Design the upper cover of a mini helicopter servo, which also hangs the servo in its frame. Datum: middle of the lower face, z up, output towards −x. Plan 35 x 15 mm.

- Output bearing at x = −8.8: 10 mm across, lower flange 11.2 x 0.6 with its top at z = 10.23. It takes 130 N sideways and must keep the shaft from being pulled out.
- Two pin bushes, 2.515 mm, at x = −0.1 and 6.95; they stop on a face at z = 9.6 and reach 1.3 above it.
- Gears: 13 mm across at x = −8.8 up to z = 7; at −0.1, 12 up to 2.4, 10.8 up to 9.2 and 4 up to 9.35; at 6.95, 11.7 up to 3.8, 6.9 up to 6.95 and 4.4 up to 9.35.
- Gear deck 33.3 x 13.3 x 1.5, clamped by four M1.6 screws from below at (±15.2, ±5.2), tips at z = 5.75.
- Frame bushes on 42.5 x 7.8, pushed in from the ends: neck 4.2, groove 1.6, lower side at z = 2.3.
- The arm turns above z = 12.7.
- 3,000 a year.

One piece has to hold the bearing, both pins and the frame bushes in line, so I mill it from solid 6061-T6.

The rebate for the deck is 1.4 mm deep against a 1.5 mm deck, so the screws clamp the deck. Their threads start in the rebate's floor and run 5.1 mm deep, of which the screws use 4.35. The gear room is 13.4 mm wide: 0.2 mm round the largest gear, with 0.8 mm walls.

The bearing goes in from inside. Its 9.988 mm seat grips the outer ring, and its flange stops under the roof, so a pull on the shaft can't draw it out. A low boss, up to z = 12.6, lengthens the seat and stays under the arm.

The roof over the bushes is 2.4 mm thick. After a 0.3 mm label recess and the 1.6 mm bush holes, 0.5 mm remains. The holes are therefore milled flat: the point of a 2.4 mm twist drill would go 0.7 mm deeper and break through. The lugs are 1.6 mm thick, with 4.2 mm eyes that open to the ends through 2 mm slots.

The part in build123d (millimetres):

```python
"""Top cover."""

import math
from build123d import *

LENGTH, WIDTH, CORNER_R = 35, 15, 1.5
BOTTOM_H, MIDDLE_H, COVER_H = 2, 15.5, 12
SEAM_Z = BOTTOM_H + MIDDLE_H
SEAM_BREAK = 0.15  # edge break each side of a seam
LEAD_IN, SMALL_LEAD_IN = 0.3, 0.2  # the small one where the wall is thin or the mating piece has the full one
DECK_NIP = 0.1  # the deck is so much thicker than its rebate is deep, so the case screws clamp it
WALL = 0.8
SCREW_X, SCREW_Y = 15.2, 5.2  # case screws
SCREW_D = 1.6
TAP_DRILL_D = 1.25
SCREW_PLACES = [(sx * SCREW_X, sy * SCREW_Y) for sx, sy in ((-1, -1), (1, -1), (1, 1), (-1, 1))]
POST = 18.2  # x + |y| along the slanted faces of the two screw posts at +x
POCKET_R = 2.1
MESH_1 = (0.3, 8, 39, 0.8)
MESH_4 = (0.4, 12, 31, 3)
SHIFT = 0.5
OUTPUT_SHIFT = -0.25  # thicker teeth and rim on the output gear, and wider centres for the third wheel
OUTPUT_X = -8.8
PIN_B_X = OUTPUT_X + MESH_4[0] * ((MESH_4[1] + MESH_4[2]) / 2 + SHIFT + OUTPUT_SHIFT)
MOTOR_X = PIN_B_X + MESH_1[0] * (MESH_1[1] + MESH_1[2]) / 2  # the motor and pin C
END_PLAY = 0.05
PINION_2_L = 1.45
SPIGOT_2_L = 0.95
PINION_4_L = 3.15
SPIGOT_4_L = 2.2
WASHER_T = 0.1
INSERT_D = 2.5
INSERT_FLANGE_T = 0.2
INSERT_SEAT_L, INSERT_DRILL_D, INSERT_DRILL_L = 1.1, 2.4, 1.6  # reamed, and milled with a flat floor
SHOULDER_TOP = 6.8
UPPER_D = 10
FLANGE_T = 0.6
UPPER_SEAT_D = UPPER_D - 0.012
SHIM_T = 0.2
OUTPUT_PLAY = 0.03
LUG_SPAN, LUG_Z, LUG_T, LUG_R, LUG_BREAK = 48.5, 2.3, 1.6, 1, 0.2
LUG_BREAK_X = 18.9  # the lugs' edge break runs out short of the wall
EYE_X, EYE_Y, EYE_D, EYE_SLOT = 21.25, 3.9, 4.2, 2
BEVEL_H, BEVEL_ANGLE = 0.3, 30
TAPER_X, TAPER_ANGLE, NOSE_X, NOSE_R = -3.5, 8.5, 14.6, 2.8  # where the top narrows, and its round end
FLANK_H = 4.6  # the 45 degree flank runs out within this height
BOSS_D, BOSS_H, BOSS_BREAK = 12.5, 0.6, 0.4
LABEL_X, LABEL_L, LABEL_W, LABEL_DEPTH = 4.4, 11.8, 8, 0.3
LABEL_R = 0.55
REBATE_R, GEAR_ROOM_H, LEDGE, CEILING_R, FLANGE_SEAT_D = 1.1, 7.5, 0.8, 6.1, 11.4
COVER_THREAD_L, COVER_DRILL_L = 5.1, 6.2
DECK_T = 1.5
STUB_H = 1.2
DECK_TOP_Z = SEAM_Z + DECK_T
COVER_Z, REBATE_DEPTH = SEAM_Z + DECK_NIP, DECK_T - DECK_NIP
PINION_2_Z = DECK_TOP_Z + END_PLAY
WASHER_B_Z = PINION_2_Z + SPIGOT_2_L + PINION_2_L
PINION_4_Z = WASHER_B_Z + WASHER_T + END_PLAY
INSERT_Z = PINION_4_Z + PINION_4_L + SPIGOT_4_L + END_PLAY
OUTPUT_Z = DECK_TOP_Z + STUB_H
UPPER_Z = OUTPUT_Z + SHOULDER_TOP + SHIM_T + OUTPUT_PLAY
CEILING_H, FLANGE_SEAT_H = INSERT_Z + INSERT_FLANGE_T - COVER_Z, UPPER_Z + FLANGE_T - COVER_Z
BASE = (Align.CENTER, Align.CENTER, Align.MIN)


def box_corners(x0, x1, half, r):
    """Corners (x, y, radius) of a rectangle about the centre plane, anticlockwise."""
    return [(x0, -half, r), (x1, -half, r), (x1, half, r), (x0, half, r)]


def mirrored(near):
    """A whole outline from its corners on the -y side."""
    return near + [(x, -y, r) for x, y, r in reversed(near)]


def taper_y(x):
    """Half width of the top cover's shoulder where it narrows."""
    return WIDTH / 2 - (x - TAPER_X) * math.tan(math.radians(TAPER_ANGLE))


INNER_X, INNER_Y = LENGTH / 2 - WALL, WIDTH / 2 - WALL
BODY = box_corners(-LENGTH / 2, LENGTH / 2, WIDTH / 2, CORNER_R)
LUGS = box_corners(-LUG_SPAN / 2, LUG_SPAN / 2, WIDTH / 2, LUG_R)
SHOULDER = mirrored([(-LENGTH / 2, -WIDTH / 2, CORNER_R), (TAPER_X, -WIDTH / 2, 0), (NOSE_X, -taper_y(NOSE_X), NOSE_R)])
WEDGE = mirrored([(-LENGTH / 2, -taper_y(-LENGTH / 2), 0), (NOSE_X, -taper_y(NOSE_X), NOSE_R)])
LABEL = box_corners(LABEL_X - LABEL_L / 2, LABEL_X + LABEL_L / 2, LABEL_W / 2, LABEL_R)
REBATE = box_corners(-INNER_X, INNER_X, INNER_Y, REBATE_R)
GEAR_ROOM = mirrored([(OUTPUT_X - INNER_Y, -INNER_Y, INNER_Y), (POST - INNER_Y, -INNER_Y, POCKET_R), (INNER_X - LEDGE, INNER_X - LEDGE - POST, POCKET_R)])
CEILING = box_corners(OUTPUT_X - CEILING_R, MOTOR_X + CEILING_R, CEILING_R, CEILING_R)


def grown(corners, by):
    """The convex outline moved outward by a distance, or inward by a negative one."""
    out = []
    for (a, b, c) in zip(corners[-1:] + corners, corners, corners[1:] + corners[:1]):
        n, m = (Vector(q[1] - p[1], p[0] - q[0]).normalized() for p, q in ((a, b), (b, c)))
        step = (n + m) * (by / (1 + n.dot(m)))
        out.append((b[0] + step.X, b[1] + step.Y, max(b[2] + by, 0) if b[2] else 0))
    return out


def bends(corners):
    """For each corner of an outline: where its arc starts, its middle, where it ends, and its radius."""
    out = []
    for (a, b, c) in zip(corners[-1:] + corners, corners, corners[1:] + corners[:1]):
        at, r = Vector(b[:2]), b[2]
        back, on = (Vector(a[:2]) - at).normalized(), (Vector(c[:2]) - at).normalized()
        half = math.acos(back.dot(on)) / 2
        out.append((at + back * (r / math.tan(half)), at + (back + on).normalized() * (r / math.sin(half) - r), at + on * (r / math.tan(half)), r))
    return out


def outline(corners, z=0):
    """Sketch of an outline with rounded corners, at a height."""
    arcs = bends(corners)
    with BuildSketch(Plane.XY.offset(z)) as sketch:
        with BuildLine():
            for (start, middle, end, r), following in zip(arcs, arcs[1:] + arcs[:1]):
                if r:
                    ThreePointArc(start, middle, end)
                if (following[0] - end).length > 1e-6:
                    Line(end, following[0])
        make_face()
    return sketch.sketch


def circles(part, d, z):
    """The circular edges of that diameter at that height."""
    return part.edges().filter_by(GeomType.CIRCLE).filter_by(lambda e: abs(2 * e.radius - d) < 1e-3 and abs(e.arc_center.Z - z) < 1e-3)


def face_at(part, z):
    """The largest level face at that height."""
    return part.faces().filter_by(Plane.XY).filter_by(lambda f: abs(f.center().Z - z) < 1e-3).sort_by(SortBy.AREA)[-1]


def lug_plate():
    """Both lugs, each with two open eyes for rubber bushes."""
    with BuildPart() as lugs:
        extrude(outline(LUGS, LUG_Z), LUG_T)
        with BuildSketch(Plane.XY.offset(LUG_Z)):
            with GridLocations(2 * EYE_X, 2 * EYE_Y, 2, 2):
                Circle(EYE_D / 2)
            with GridLocations(LUG_SPAN, 2 * EYE_Y, 2, 2):
                Rectangle(LUG_SPAN - 2 * EYE_X, EYE_SLOT)
        extrude(amount=LUG_T, mode=Mode.SUBTRACT)
        chamfer(face_at(lugs, LUG_Z + LUG_T).edges(), LUG_BREAK)
        with Locations((0, 0, LUG_Z)):
            Box(2 * LUG_BREAK_X, WIDTH, LUG_T, align=BASE)
    return lugs.part


shoulder_z = COVER_H - BEVEL_H
with BuildPart() as cover:
    extrude(outline(grown(WEDGE, FLANK_H), shoulder_z - FLANK_H), FLANK_H, taper=45)
    extrude(outline(BODY), shoulder_z - FLANK_H)
    extrude(outline(BODY), shoulder_z, mode=Mode.INTERSECT)
    chamfer(face_at(cover, 0).edges(), SEAM_BREAK)
    extrude(outline(SHOULDER, shoulder_z), BEVEL_H, taper=90 - BEVEL_ANGLE)
    with Locations((OUTPUT_X, 0, COVER_H)):
        Cylinder(BOSS_D / 2, BOSS_H, align=BASE)
    chamfer(circles(cover, BOSS_D, COVER_H + BOSS_H), BOSS_BREAK)
    extrude(outline(LABEL, COVER_H), -LABEL_DEPTH, mode=Mode.SUBTRACT)
    add(lug_plate())

    # Rebate for the deck, gear room, and the seats of bearing and pin inserts
    extrude(outline(REBATE), REBATE_DEPTH, mode=Mode.SUBTRACT)
    chamfer(face_at(cover, 0).inner_wires()[0].edges(), LEAD_IN)
    extrude(outline(GEAR_ROOM), GEAR_ROOM_H, mode=Mode.SUBTRACT)
    extrude(outline(CEILING), CEILING_H, mode=Mode.SUBTRACT)
    with Locations((OUTPUT_X, 0, 0)):
        Cylinder(FLANGE_SEAT_D / 2, FLANGE_SEAT_H, align=BASE, mode=Mode.SUBTRACT)
        Hole(UPPER_SEAT_D / 2)
    with Locations((PIN_B_X, 0, CEILING_H), (MOTOR_X, 0, CEILING_H)):
        Cylinder(INSERT_D / 2, INSERT_SEAT_L, align=BASE, mode=Mode.SUBTRACT)
        Cylinder(INSERT_DRILL_D / 2, INSERT_DRILL_L, align=BASE, mode=Mode.SUBTRACT)
    chamfer(circles(cover, UPPER_SEAT_D, FLANGE_SEAT_H), LEAD_IN)
    chamfer(circles(cover, INSERT_D, CEILING_H), SMALL_LEAD_IN)

    # Tapped holes for the case screws, in the floor of the rebate
    with Locations((0, 0, REBATE_DEPTH)), Locations(*SCREW_PLACES):
        Cylinder(SCREW_D / 2, COVER_THREAD_L, align=BASE, mode=Mode.SUBTRACT)
        Cylinder(TAP_DRILL_D / 2, COVER_DRILL_L, align=BASE, mode=Mode.SUBTRACT)

result = cover.part
```
